In a clamped busbar joint this part separates two phases, with insulation for 1000 V, and carries a copper contact plate on each face. The plates are 96 x 44.5 x 3 mm with 18.6 mm holes, and their contact faces lie 6 mm either side of the part's mid-plane. Two insulating sleeves of 10.5 mm diameter pass through at ±23 mm from its centre, and each bolt inside presses with 14 kN. Blades 45 mm high and 5 mm thick slide in from both ends against the contact faces; those from one end may arrive 4 mm high or low, while those at the other end must keep the slack joint from drooping. The mid-plane of the next part like it is 17 mm away. Contacts run near 75 °C and approach 200 °C in a fault. 8,000 a year are needed, and 4,000 more in a second colour.

Pockets, ribs and grooves on both faces call for a mould, and the heat for a thermoset: glass-filled polyester, compression moulded and parted at mid-plane with 1° of draft.

The plate is 117 x 74 x 12.5 mm. The pocket floors leave 6 mm of solid between phases, and 5 mm where wells face each other. Three of these wells in each floor hold adhesive, while the copper lies hard on the floor round them.

A throat 60 mm tall sinks each face 1 mm below the contact, so only copper grips the blade, even one that arrives 4 mm off. The ends taper to a 7.5 mm nose to lead blades in. Lips of 18 mm round the sleeve holes locate the contact plates and keep them off the bolts. Grooves 3.5 mm deep lengthen the surface path over the long edges.

Each face has one guide rib, on opposite edges. Two facing insulators therefore put one rib over and one under the blade that carries the slack joint.

CAD program (CadQuery, mm):

```python
"""Middle insulator. Carries a splice plate on each face."""

import cadquery as cq

BAR_T = 5
BAR_H = 45
BLADE_PITCH = 17
JOINT_BOLT_PITCH = 46
INSULATOR_L = 117
INSULATOR_H, INSULATOR_R = 74, 4
MIDDLE_T, MIDDLE_NOSE, MIDDLE_TAPER = 12.5, 7.5, 12
SHOULDER_R = 30  # blends each taper into the face
DRAFT = 1
GROOVE_Y, GROOVE_L, GROOVE_W, GROOVE_DEPTH = 33.5, 84, 3, 3.5  # lengthen the creepage path
LIP_D, LIP_H = 18, 2.5  # locate the plates and keep them off the bolts
SEAT_PLAY = 0.4
THROAT_W, THROAT_PLAY = 60, 1  # the blades' way through an insulator: only copper grips them, even 5 high or low
SPLICE_L = 96
SPLICE_H, SPLICE_T = BAR_H - 0.5, 3
WELL_PITCH, WELL_L, WELL_W, WELL_DEPTH = 41, 32, 6, 0.5  # hold the adhesive under a splice plate, which lies hard on the floor round them
RIB_Y = SPLICE_H / 2 + SEAT_PLAY  # the guide rib stands 0.25 off the blade's edge, with its draft
RIB_START_X, RIB_KNEE_X, RIB_END_X, RIB_FLARE = 4, 46, 56, 3
RIB_W, RIB_H = 3, 4  # its width, and its height over the contact face
PLATE_R = 4
SLEEVE_HOLE = 10.9
MIDDLE_FLOOR = (BLADE_PITCH - BAR_T) / 2 - SPLICE_T
POCKET_DEPTH = MIDDLE_T / 2 - MIDDLE_FLOOR
THROAT_DEPTH = POCKET_DEPTH - SPLICE_T + THROAT_PLAY


def rounded_rectangle(length, height, radius):
    return cq.Sketch().rect(length, height).vertices().fillet(radius)


def insulator_blank(thickness, nose, taper):
    """A plate parted at z = 0, whose ends taper to a round nose that leads the blades in."""
    end = INSULATOR_L / 2
    upper = [(end, nose / 2), (end - taper, thickness / 2), (taper - end, thickness / 2), (-end, nose / 2)]
    side = (
        cq.Workplane("XZ", origin=(0, INSULATOR_H, 0))
        .polyline(upper + [(-x, -z) for x, z in upper])
        .close()
        .extrude(2 * INSULATOR_H)
        .edges("|Y")
        .filter(lambda e: abs(e.Center().x) > end - taper / 2)
        .fillet(nose / 2)
        .edges("|Y")
        .filter(lambda e: abs(e.Center().x) < end - taper / 2)
        .fillet(SHOULDER_R)
    )
    return (
        cq.Workplane("XY")
        .placeSketch(rounded_rectangle(INSULATOR_L, INSULATOR_H, INSULATOR_R))
        .extrude(thickness, taper=DRAFT)
        .mirror("XY", union=True)
        .intersect(side)
    )


def insulator(thickness, nose, taper, seats, live_faces):
    """seats: (face, floor, length, height) for each plate that it carries; live faces get a throat, grooves, wells and a rib."""
    body = insulator_blank(thickness, nose, taper)
    guide = [(RIB_START_X, RIB_Y), (RIB_KNEE_X, RIB_Y), (RIB_END_X, RIB_Y + RIB_FLARE)]

    for face in live_faces:
        throat = (
            cq.Workplane(face)
            .workplane(offset=thickness / 2 - THROAT_DEPTH)
            .rect(INSULATOR_L, THROAT_W)
            .extrude(thickness, taper=-DRAFT)
        )
        grooves = (
            cq.Workplane(face)
            .workplane(offset=thickness / 2)
            .pushPoints([(0, -GROOVE_Y), (0, GROOVE_Y)])
            .slot2D(GROOVE_L, GROOVE_W)
            .extrude(-GROOVE_DEPTH, taper=DRAFT)
        )
        body = body.cut(throat).cut(grooves)

    for face, floor, length, height in seats:
        seat = (
            cq.Workplane(face)
            .workplane(offset=floor)
            .placeSketch(rounded_rectangle(length + 2 * SEAT_PLAY, height + 2 * SEAT_PLAY, PLATE_R))
            .extrude(thickness, taper=-DRAFT)
        )
        lips = (
            cq.Workplane(face)
            .workplane(offset=floor)
            .rarray(JOINT_BOLT_PITCH, 1, 2, 1)
            .circle(LIP_D / 2)
            .extrude(LIP_H, taper=DRAFT)
        )
        body = body.cut(seat).union(lips)

    for face in live_faces:
        floor = thickness / 2 - POCKET_DEPTH
        wells = (
            cq.Workplane(face)
            .workplane(offset=floor)
            .rarray(WELL_PITCH, 1, 3, 1)
            .slot2D(WELL_L, WELL_W, 90)
            .extrude(-WELL_DEPTH, taper=DRAFT)
        )
        # The two faces of a slot bring a rib over and a rib under the section's own blade, which keep the slack pack level
        rib = (
            cq.Workplane(face)
            .workplane(offset=floor)
            .polyline(guide + [(x, y + RIB_W) for x, y in reversed(guide)])
            .close()
            .extrude(SPLICE_T + RIB_H, taper=DRAFT)
        )
        body = body.cut(wells).union(rib)

    sleeve_holes = (
        cq.Workplane("XY")
        .rarray(JOINT_BOLT_PITCH, 1, 2, 1)
        .circle(SLEEVE_HOLE / 2)
        .extrude(thickness, taper=-DRAFT)
    )
    return body.cut(sleeve_holes).cut(sleeve_holes.mirror("XY"))


UPPER_FACE = cq.Plane(origin=(0, 0, 0), xDir=(1, 0, 0), normal=(0, 0, 1))
LOWER_FACE = cq.Plane(origin=(0, 0, 0), xDir=(1, 0, 0), normal=(0, 0, -1))

faces = (UPPER_FACE, LOWER_FACE)
seats = [(face, MIDDLE_FLOOR, SPLICE_L, SPLICE_H) for face in faces]

result = insulator(MIDDLE_T, MIDDLE_NOSE, MIDDLE_TAPER, seats, faces)
```
